End closure of a welded battery module, on the terminal side. Datum: x outward from its outer face, y from the middle, z from the module's underside; mm.

- Joins an aluminium tube, 225 x 108, wall 2.5, by a weld.
- Two M10 bolts at x 11.5, y ±102, into a cross member at z 28.
- Two lifting hooks from above at x 13, y ±44; 456 N each at worst.
- Two live pads, y 59 to 89 either side, z 85 to 89, reaching x 19.5. Their plastic seats are 34 wide, with keys 25 wide down to z 68.5 and out to x 18.1, which pass on 9 N m. Plastic guards 2.5 thick rise to z 96 on both sides of each seat, at y ±56.5 out to x 21 and at y ±91.5 out to x 0.
- A plastic socket liner, y ±21 to x 15.5 and y ±9 to x 18, open upward.
- Plastic pegs, 3.8 diameter, from inside: y 0 and ±70 at z 23 and 49; y ±103.5 at z 90.
- The bay ends at x 23.5.

Bolts, hooks, terminals and plug all meet here, so one casting carries them. A356 cast by gravity in a steel die can be welded to the tube, and 2° of draft lets it leave the die.

The wall is 4 mm, with ribs 3 mm high round six bays below the hood. Its rim matches the tube's 2.5 mm wall, and a spigot standing on the tube's floor locates it. A 0.3 mm lip feeds the weld.

A hood with 3 mm walls reaches out to x 21. Its sills carry the terminal seats, and pockets beneath them take the keys and so the bolt torque. The middle is open upward for the plug.

Each lug is hollow from the front, leaving room for a hook under an 8 mm hole. With 456 N at mid-span, its roof sees about 50 MPa. Bosses from z 28 to 70 have 11 mm holes. Only bolt faces and holes are machined.

The part in CadQuery (millimetres):

```python
"""Front plate."""

from math import radians, tan
import cadquery as cq

WIDTH = 225
HEIGHT = 108
CORNER = 4
REACH, FLANGE = 21, 2.5  # lugs and bosses beyond an end plate's face; the rim that is welded to the shell
SHELL_WALL = 2.5
PLAY = 0.2
CASE_PLAY = 0.5
INNER_R = CORNER - SHELL_WALL
INNER_Y, ROOF = WIDTH / 2 - SHELL_WALL, HEIGHT - SHELL_WALL
SIDES = (-1, 1)
PLATE_WALL, CAST_WALL, CAST_R = 4, 3, 1.5
CAST_DRAFT = 2  # gravity die casting, since the shop's pressure-cast alloy can't be welded
LEAN = tan(radians(CAST_DRAFT))
BEAD, BEAD_W, BEAD_BREAK, BEAD_END = 0.3, 1.5, 27, 6  # the lip that melts into the weld bead stops short of the middle and the corners
BROW_X, BROW_Y, BROW_Z = 1.5, 55, (100, 107.5)
LUG_X, LUG_Y, LUG_W, LUG_TOP, LUG_HOLE = 13, 44, 23, 103, 8
LUG_FOOT, LUG_WALL = 84, 4.5
BOSS_Y, BOSS_FOOT, BOSS_TOP, BOSS_R = (90, 112), 28, 70, 4
MOUNT_X, MOUNT_Y, MOUNT_HOLE, SPOT_D = 11.5, 102, 11, 22.5  # ISO 273 clearance for M10; room for an ISO 7089 washer or a flange head
STOCK, CHAMFER = 1, 0.4
FLAT_X, FLAT_Y_HOOD, FLAT_Y, FLAT_R = MOUNT_X - SPOT_D / 2, MOUNT_Y - SPOT_D / 2, 89, 6.5  # where the milled bolt faces begin
HOOD_Y, HOOD_TOP, LEDGE, SLOPE_END, BLEND_R = 91.5, 97, 83.5, 15.5, 2
HOOD_FOOT, WINDOW_Y, WINDOW_TOP = 62, (53, 96.5), 99  # the casting keeps 6.3 of creepage from the terminals
SILL = LEDGE - LEAN * (REACH + PLATE_WALL)
OPENING_Y, OPENING_STEP_Y, BRIDGE_X, BRIDGE = 22, 10, 0.5, 103.5  # the socket's opening in the hood
RIB_W, RIB_H, RIB_DRAFT, BAY_W, BAY_H = 4, 3, 10, 54, 22  # a grid of ribs round nine bays
BAY_Y, BAY_Z, STAKE_Y, STAKE_HOLE = (-58, 0, 58), (23, 49, 75), (-70, 0, 70), 4.2
FRONT_STAKES = [(y, z) for y in STAKE_Y for z in BAY_Z[:2]]
POSTS = [(side * 103.5, 90) for side in SIDES]
RECESS = 8
LEAD_Z = 38
BAR_H = 64
SHOULDER = 74
BAR_TOP = LEAD_Z + BAR_H / 2
PAD_X = 11.5
PAD_Y = 74
PAD_Z = 89
NUT_W = 10
NUT_PLAY = 0.1
SKIN = 1.5
WEB = 1.2
HEAD_H = 1
FIT_Y, FIT_Z = (CASE_PLAY - INNER_Y, INNER_Y - CASE_PLAY), (SHELL_WALL + CASE_PLAY, ROOF - CASE_PLAY)
KEY_L, KEY_FOOT, KEY_END = 25, 68.5, PAD_X + NUT_W / 2 + NUT_PLAY + SKIN  # the box round the nut keys into the hood
SOCKET_D = 11.5
STEP_D = 2.5
SOCKET_X = 7
SOCKET_PLAY = 0.3
LINER_X = SOCKET_X + SOCKET_D / 2 + WEB + SOCKET_PLAY  # inside of the liner, in front of the socket


def about(middle, size):
    return middle - size / 2, middle + size / 2


def on(side, span):
    return side * span[0], side * span[1]


def block(along, u, v, r=0, draft=0):
    """The rectangle u by v, extruded from along[0] to along[1] and narrowing by the draft on its way."""
    length = along[1] - along[0]
    root = cq.Sketch().rect(abs(u[1] - u[0]), abs(v[1] - v[0]))
    if r:
        root = root.vertices().fillet(r)
    plane = cq.Plane((along[0], sum(u) / 2, sum(v) / 2), (0, 1, 0), (1 if length > 0 else -1, 0, 0))
    return cq.Workplane(plane).placeSketch(root).extrude(abs(length), taper=draft)


def plate_base():
    """Flange, spigot, weld lips, brow, ribs and mounting bosses."""
    stock = STOCK + LEAN * REACH
    base = block((-FLANGE, 0), about(0, WIDTH), (0, HEIGHT), CORNER)
    rib_y, rib_z = about(0, 2 * BOSS_Y[0] + 1), about(BAY_Z[1], 3 * BAY_H + 4 * RIB_W)
    base = base.union(block((0, RIB_H), rib_y, rib_z, CAST_R, RIB_DRAFT))
    for y in BAY_Y:
        for z in BAY_Z:
            base = base.cut(block((RIB_H, 0), about(y, BAY_W), about(z, BAY_H), 2 * CAST_R, RIB_DRAFT))
    # the feet of the ribs, inside the bays and round the grid
    feet = cq.selectors.BoxSelector((-0.5, rib_y[0] - 1, rib_z[0] - 1), (0.5, rib_y[1] + 1, rib_z[1] + 1))
    base = base.edges(feet).fillet(CAST_R)
    base = base.union(
        block((-FLANGE, -PLATE_WALL), FIT_Y, (SHELL_WALL, FIT_Z[1]), INNER_R, CAST_DRAFT)
    )  # the spigot stands on the shell's floor
    for y, z in POSTS:
        base = base.cut(
            cq.Solid.makeCone(RECESS / 2 - CHAMFER, RECESS / 2, HEAD_H, cq.Vector(-HEAD_H, y, z), cq.Vector(1, 0, 0))
        )
    base = base.union(block((0, BROW_X), (-BROW_Y, BROW_Y), BROW_Z, 0, CAST_DRAFT))
    for side in SIDES:
        base = (
            base
            .union(block((-FLANGE, BEAD_W - FLANGE), on(side, (BEAD_BREAK, WIDTH / 2 - BEAD_END)), (HEIGHT, HEIGHT + BEAD)))
            .union(block((-FLANGE, BEAD_W - FLANGE), on(side, (WIDTH / 2, WIDTH / 2 + BEAD)), (BEAD_END, HEIGHT - BEAD_END)))
            .union(block((0, REACH), on(side, BOSS_Y), (BOSS_FOOT - stock, BOSS_TOP + stock), 0, CAST_DRAFT))
        )
    return base.edges(">X and |Z").edges("<Y or >Y").fillet(BOSS_R)


def front_plate_hollow():
    """The room in the hood and its windows, all open toward the cells."""
    inside = (-PLATE_WALL, REACH - CAST_WALL)
    opening = LINER_X + WEB + CASE_PLAY
    hollow = (
        block(inside, about(0, 2 * (HOOD_Y - CAST_WALL)), (HOOD_FOOT + CAST_WALL, SILL - CAST_WALL), 2 * CAST_R, CAST_DRAFT)
        .edges(">X").fillet(CAST_R)
        .union(block(inside, about(0, 2 * (LUG_Y - CAST_WALL) - LUG_W), (BAR_TOP, HOOD_TOP - CAST_WALL), CAST_R, CAST_DRAFT))
        .union(block((-PLATE_WALL, opening), (-OPENING_Y, OPENING_Y), (SHOULDER, BRIDGE), 0, CAST_DRAFT))
        .union(block((-PLATE_WALL, opening + STEP_D), (-OPENING_STEP_Y, OPENING_STEP_Y), (SHOULDER, BRIDGE), 0, CAST_DRAFT))
    )
    for side in SIDES:
        hollow = (
            hollow
            .union(block((-PLATE_WALL, REACH), on(side, WINDOW_Y), (SILL, WINDOW_TOP), CAST_R, CAST_DRAFT))
            .union(block((-PLATE_WALL, KEY_END + PLAY), about(side * PAD_Y, KEY_L + 2 * PLAY), (KEY_FOOT - PLAY, PAD_Z), 0, CAST_DRAFT))
        )
    return hollow


def front_casting():
    casting = block((0, REACH), about(0, 2 * (LUG_Y + CAST_R) - LUG_W), (BAR_TOP, BROW_Z[1]), 0, CAST_DRAFT)
    slope = (  # the cheeks slope down beside the socket
        cq.Workplane("XZ")
        .polyline([(BROW_X, BROW_Z[1]), (SLOPE_END, HOOD_TOP), (REACH, HOOD_TOP - PLAY), (REACH, BROW_Z[1])])
        .close()
        .extrude(LUG_Y, both=True)
    )
    casting = (
        casting.cut(slope)
        .union(plate_base())
        .union(block((0, REACH), (-HOOD_Y, HOOD_Y), (HOOD_FOOT, PAD_Z), CAST_R, CAST_DRAFT))
    )
    for side in SIDES:
        casting = casting.union(block((0, REACH), about(side * LUG_Y, LUG_W), (LUG_FOOT, LUG_TOP), 0, CAST_DRAFT))
        casting = casting.cut(
            block((REACH, CAST_R), about(side * LUG_Y, LUG_W - 2 * LUG_WALL), (LUG_FOOT, LUG_TOP - LUG_WALL), CAST_R, CAST_DRAFT)
        )  # room for the lifting hook
    root_y = LUG_Y - LUG_W / 2 + 1
    roots = cq.selectors.BoxSelector((RIB_H, -root_y, HOOD_TOP - 1), (REACH - 1, root_y, BROW_Z[0]))
    casting = casting.edges(roots).fillet(BLEND_R)  # the lugs blend into the cheeks
    casting = casting.cut(
        block((REACH, BRIDGE_X), (-OPENING_Y, OPENING_Y), (BROW_Z[0], HEIGHT + 1), 0, CAST_DRAFT)
    )  # the plug's way in
    return casting.cut(front_plate_hollow())


plate = front_casting()
for side in SIDES:
    for z, way, y in ((BOSS_TOP, 1, FLAT_Y_HOOD), (BOSS_FOOT, -1, FLAT_Y)):
        flat = (
            cq.Workplane("XY", origin=((FLAT_X + 2 * REACH) / 2, side * (y + WIDTH) / 2, z))
            .rect(2 * REACH - FLAT_X, WIDTH - y)
            .extrude(way * REACH)
            .edges("|Z").fillet(FLAT_R)
        )
        plate = plate.cut(flat)

plate = (
    plate
    .copyWorkplane(cq.Workplane("XY", origin=(0, 0, BOSS_TOP)))
    .pushPoints([(MOUNT_X, side * MOUNT_Y) for side in SIDES])
    .cskHole(MOUNT_HOLE, MOUNT_HOLE + 2 * CHAMFER, 90, BOSS_TOP - BOSS_FOOT)
    .copyWorkplane(cq.Workplane("XY", origin=(0, 0, LUG_TOP)))
    .pushPoints([(LUG_X, side * LUG_Y) for side in SIDES])
    .cskHole(LUG_HOLE, LUG_HOLE + 4 * CHAMFER, 90, 2 * LUG_WALL)
    .copyWorkplane(cq.Workplane("YZ"))
    .pushPoints(FRONT_STAKES + POSTS)
    .hole(STAKE_HOLE, PLATE_WALL)
)

result = plate
```
